All cables of a wash-down robot leave its body through one soft silicone hose, 50 mm bore and 56 mm outside. We need the fitting that joins this hose to the body.

The body is a 316L stainless cylinder of 250 mm outer radius with a 5 mm wall and a 50 mm hole; your part is welded there. A flat rubber ring, 50 × 58 × 3 mm, lies between your part and the hose's end. A worm-drive clamp 12 mm wide holds the hose. The cable bundle is 36 mm across and is drawn through after welding; its pull is taken elsewhere. High-pressure hot water strikes the joint from outside. Make 80 a year.

The fitting has to weld cleanly into the hole, grip a soft hose and let the bundle through unhurt. It is round but for the collar's back, so I turn it from 316L stainless hollow bar, which welds to the body without a change of metal.

A 49.8 mm spigot enters the hole by the wall's 5 mm. A collar of 58 mm, at least 4 mm thick, backs the rubber ring. Beyond it the tail is 50 mm across, to fit the hose's bore.

The body's wall is curved, so a collar with a flat back would touch it above and below but stand 1.7 mm off at the sides, too far to weld cleanly. I therefore turn the collar 6 mm thick, and its back is then milled to a 250 mm radius round the spigot; that leaves 4 mm above and below and 5.7 mm at the sides.

The ring takes 3 mm and the clamp 12 mm, so the barb starts 17 mm past the collar, outside the clamp. It stands 0.6 mm proud a side, and its front tapers to 48 mm so the hose goes on easily. The bore is 44 mm: 4 mm clear round the bundle and 3 mm of wall under the clamp. Both bore edges are chamfered for the cables.

The model, in build123d:

```python
"""Hose spigot."""

from build123d import *

BOWL_R = 250  # the body's outer radius; its axis runs along y
BOWL_T = 5  # the body's wall
HOSE_BORE = 50
SPIGOT_BORE, SPIGOT_COLLAR, SPIGOT_COLLAR_T, SPIGOT_L, BARB_Z = 44, 58, 4, 27, 21
COLLAR_STOCK = 2  # turned on the collar's back, for milling it to the body's radius


def section(*points, rounds=()):
    """Half section of a turned piece from (r, z) or (r, z, chamfer); rounds are (r, z, radius)."""
    outline = []
    for i, (r, z, *cut) in enumerate(points):
        corner = Vector(r, z)
        ends = [Vector(*points[j % len(points)][:2]) for j in (i - 1, i + 1)]
        outline += [corner + (end - corner).normalized() * cut[0] for end in ends] if cut else [corner]
    with BuildSketch() as sketch:
        with BuildLine():
            Polyline(*outline, close=True)
        make_face()
        for r, z, radius in rounds:
            fillet(sketch.vertices().sort_by_distance((r, z))[0], radius)
    return Plane.XZ * sketch.sketch


def spigot_section():
    bore, tail, collar = SPIGOT_BORE / 2, HOSE_BORE / 2, SPIGOT_COLLAR / 2
    return section((bore, -BOWL_T, 1), (tail - 0.1, -BOWL_T, 0.5), (tail - 0.1, -COLLAR_STOCK), (collar, -COLLAR_STOCK), (collar, SPIGOT_COLLAR_T, 1), (tail, SPIGOT_COLLAR_T),
                   (tail, BARB_Z), (tail + 0.6, BARB_Z), (tail + 0.6, BARB_Z + 2), (tail - 1, SPIGOT_L), (bore, SPIGOT_L, 0.8))


sketch = spigot_section()

with BuildPart() as waste:  # what the mill takes off the collar's back: the body's round, less the spigot
    with Locations(Pos(0, 0, -BOWL_R) * Rot(90, 0, 0)):
        Cylinder(BOWL_R, 2 * SPIGOT_COLLAR)
    Hole(HOSE_BORE / 2 - 0.1)

with BuildPart() as piece:
    revolve(sketch, Axis.Z)
    add(waste.part, mode=Mode.SUBTRACT)

result = piece.part
```
